Where two links of a robot arm are screwed together, the screws and the seam must be covered against dust and splashes (IP54). The cover has to come off by hand for repairs and go back on, many times over.

Take the seam as z = 0, with the screwed link at negative z.

- The link has a seat 119 mm across from z = -12 to 0, stepped 1.5 mm below its 122 mm skin.
- Twelve M4 countersunk screws lie 0.2 mm under the seat at z = -6. A pin slot 4 mm wide runs from the seam to z = -8.5.
- Beyond the seam the other part has a shoulder of 116.4 mm.
- At some seams a housing turns past at z = 1.5 and must not be touched. At the others the shoulder is only 1 mm long, and the other part's 122 mm skin begins at z = 1.

The metal can reach 70 °C. Each arm has five such seams, so 3,000 a year.

A closed elastic ring needs no fastener and comes off by hand. EPDM suits a band that stays stretched and warm for years, and the ring is compression moulded in one piece.

The main bore is moulded at 117.2 mm for a 119 mm seat, a stretch of 1.5%. From 20 to 70 °C rubber grows by roughly 0.8% and aluminium by 0.1%, so the band is still tight when hot.

It fills the seat's 12 mm width, covers all the screws, and is kept from creeping onto the link's skin by the step at the seat's end. Toward a turning housing only its grip holds it. Hot, the 0.8% of stretch that is left, in 29 mm² of rubber of about 4 MPa, pulls with 0.9 N and so presses the band on with some 6 N all round. At a friction of 0.5 that holds 3 N, against a weight of 0.15 N. A lip 1 mm long continues past the seam with a 114.4 mm bore. It grips the 116.4 mm shoulder, closes the seam and the open end of the pin slot, and leaves 0.5 mm to a turning housing.

The wall is 2.4 mm, so the fitted band stands about 0.9 mm proud of the link's skin. The outer edges have 0.2 mm chamfers.

CAD program (build123d, mm):

```python
"""Large seam band."""

from build123d import *

RELIEF = 0.5  # between faces that must not touch
BAND_LIP = 1  # a seam band's lip closes the seam and the pin's slot
STANDOFF = 6
SEAL_W, LIP, WASHER = 4, 1.5, 1  # width of the lip seals, of bearing shoulders, of the fitted wave washer
THIN_W = 4  # width of the rear and tail bearings
READER_T = 1.5
SENSOR_H = 2
AIR_GAP = 0.5


class Joint:
    """Each pair gives the large joint's size, then the small one's. z runs from the housing's mouth to the cap, x through the port."""

    def __init__(s, k):
        s.name = ("Large", "Small")[k]
        # Housing and cap
        s.barrel_r = (63, 47)[k]
        s.port_r = (61, 45)[k]
        s.cross = (64, 48)[k]  # mouth to the port's axis
        s.reach = (76, 57)[k]  # barrel's axis to the port's face
        s.rim = ((79, 93, 129), (58, 72, 103))[k]  # the rim's arc: opposite the port, at the axis, over the port
        s.top = (133, 112)[k]  # middle of the cap's crown
        s.ring_in, s.ring_out = ((48, 57), (32.5, 41))[k]
        s.wall = 3.5
        s.back_r = s.barrel_r - s.wall
        s.front_r = (57.5, 42.3)[k]  # room round the gear
        # Socket and spigot, by which every link is fixed to the next
        s.band_w, s.band_t = ((12, 1.5), (9, 1.2))[k]
        s.band_r = s.port_r - s.band_t
        s.band_stretch = (0.9, 0.7)[k]  # a seam band's bore is moulded this much under its seat's radius, so that it stays tight when hot
        s.socket_r = (55, 40)[k]  # H7
        s.spigot_in = (49, 35)[k]
        s.screw, s.screws = ((4, 12), (3, 8))[k]  # thread of the main screws, and count of the radial ones
        s.link_screw = (10, 8)[k]  # length of the radial screws and the pin
        s.slot_deep = s.band_w / 2 + s.screw / 2 + 0.5
        s.angles = [(n + 0.5) * 360 / s.screws for n in range(s.screws)]
        # Strain wave gear of hat type with its crossed roller bearing
        s.gear = (25, 17)[k]  # frame size
        s.gear_r, s.gear_bolt_r = ((55, 51), (40, 37))[k]
        s.spline_r, s.spline_bolt_r = ((42.5, 38.5), (30, 27))[k]
        s.teeth_r, s.race_r, s.roller = ((31.6, 43.5, 2.8), (21.8, 31.1, 2.2))[k]
        s.boss_r = s.race_r + 1.5  # bore of the flexspline's boss, H7
        s.plate_ring_r = (46, 33.5)[k]  # O-ring under that boss, inside its screws
        s.cam_r = (22.5, 15)[k]
        s.cam_seal = ((20, 23.5), (14, 17.5))[k]  # the cam's hub, and the seat of its seal in the output flange
        s.spline_z, s.bearing_z, s.brim_z = ((4, 14, 34), (3, 12, 28))[k]
        s.plate_z, s.casing_z, s.seat_z = ((37, 41, 45), (30.5, 34, 37))[k]
        s.post_z = (55, 45)[k]  # back of the housing's seat ring
        s.gear_screw, s.output_screw = ((40, 25), (30, 20))[k]  # lengths
        s.module_screw, s.module_screw_l, s.module_bolt_r = ((2.5, 16, 50.5), (2, 14, 36.8))[k]
        s.cam_screw, s.cam_screw_l, s.cam_screws, s.cam_bolt_r = ((3, 10, 6, 14.3), (2, 8, 4, 10.5))[k]
        s.nose_z = s.bearing_z - 2
        s.cam_z = s.nose_z - (3.5, 3)[k]  # under the heads of the cam's screws
        # Output flange and cable tube
        s.web_z, s.collar_z, s.seal_z = -2, 1.5, 2
        s.seal_r = (59, 43.5)[k]
        s.seam_r = s.seal_r - 0.8  # the shoulder that seats on a socket's face
        s.o_ring_r = (34.5, 23.5)[k]
        s.pocket_r, s.pocket_z = (13.5, 11)[k], s.spline_z + RELIEF - SEAL_W  # inner wall and floor of the pocket for the cam's seal
        s.tube_r, s.tube_in, s.tail_r = ((10.5, 8.5, 10), (8, 6.25, 7.5))[k]
        # Frameless motor, shaft and casing
        s.stator_r, s.stack, s.overhang, s.bare = ((42.5, 20, 5.5, 2.2), (30, 10, 4.5, 1.8))[k]
        s.air_r, s.rotor_r = ((31.5, 25.5), (21.5, 16.5))[k]
        s.wire = (2, 1.6)[k]
        s.casing_r = (46, 33)[k]
        s.ring_r = s.casing_r + 0.5  # bore of the housing's seat ring
        s.stack_z = s.casing_z + 1.5 + s.overhang
        s.stack_end = s.stack_z + s.stack
        s.winding_r = s.stator_r - s.bare
        s.wall_z = s.stack_end + s.overhang + 1
        s.brake_z = s.wall_z + THIN_W + WASHER + LIP
        s.notch_x = s.winding_r - 1
        s.front_bearing = ((17.5, 22, 5), (12.5, 16, 4))[k]  # 6707, 6705: inner radius, outer radius, width
        s.rear_bearing = ((15, 18.5, THIN_W), (12.5, 16, THIN_W))[k]  # 6706, 6705
        s.tail_bearing = (s.tail_r, (13.5, 10.5)[k], THIN_W)  # 6704, 6702
        s.front_z = s.casing_z - s.front_bearing[2]
        s.snap_r, s.snap_w, s.snap_t = ((17, 2.3, 1.5), (12.15, 1.75, 1.2))[k]  # snap ring SW 35, SW 25: its groove, width and thickness
        s.retainer_bolt_r = s.front_bearing[1] + 2.2
        s.hub_z = s.front_z - 2.5 - SEAL_W
        s.shaft_in, s.nose_in = (11.25, 8.5)[k], s.tube_r + 0.2
        s.disc_r, s.flat, s.track_seat = ((14.5, 13.5, 13), (12, 11, 10.5))[k]  # seats of brake disc and encoder ring
        s.relief = ((5, 12, 21.8), None)[k]  # lightening holes in the rotor's hub: size, count, radius
        # Brake, encoders and drive board
        s.brake_r, s.brake_l, s.brake_bolt_r, s.brake_screw = ((39, 17, 35, 35), (29, 13, 25.3, 30))[k]
        s.lining_r, s.brake_in = ((31, 19), (21.5, 15))[k]
        s.carrier_z = s.brake_z + s.brake_l
        s.track_z = s.carrier_z + 6  # the plane of both encoder tracks
        s.floor_z = s.track_z + AIR_GAP + SENSOR_H + READER_T
        s.back_z = s.floor_z + THIN_W + LIP
        s.carrier_in = s.brake_bolt_r - 4
        s.track_r, s.reader_bolt_r = ((23, 27), (19, 18.3))[k]
        s.set_angles = ((180, 270), (90, 180))[k]  # of the output ring's set screws
        s.board_z = s.back_z + STANDOFF
        s.board_r, s.plug_r = ((52, 46), (40, 35.3))[k]
        s.port_angle, s.port_control_angle = ((46, 31), (41, 22))[k]  # of the harness's two sockets under the board
        s.post_tie_z = (86, 66)[k]
        s.post_r, s.post = ((52.5, 60), (37, 50))[k]  # the cap's posts
        s.rated, s.peak = ((140, 200), (24, 54))[k]  # N m at the output, with 69% through gear and seals


LARGE = Joint(0)


def outline(corners):
    """The corners (r, z) of a half section; a third number chamfers that corner."""
    points = []
    for k, corner in enumerate(corners):
        here = Vector(corner[:2])
        if len(corner) == 2:
            points.append(corner)
            continue
        for other in (corners[k - 1], corners[(k + 1) % len(corners)]):
            cut = here + (Vector(other[:2]) - here).normalized() * corner[2]
            points.append((cut.X, cut.Y))
    return points


def section(corners):
    with BuildSketch(Plane.XZ) as half:
        with BuildLine():
            Polyline(outline(corners), close=True)
        make_face()
    return half.sketch


def band_section(s):
    hug, lip = s.band_r - s.band_stretch, s.seam_r - s.band_stretch - 0.1  # stretched over its seat; the seat's shoulder and its own lip stop it from sliding away from the seam
    return [(hug, -s.band_w), (s.port_r, -s.band_w, 0.2), (s.port_r, BAND_LIP, 0.2), (lip, BAND_LIP), (lip, 0), (hug, 0)]


corners = band_section(LARGE)

with BuildPart() as solid:
    revolve(section(corners), Axis.Z)

result = solid.part
```
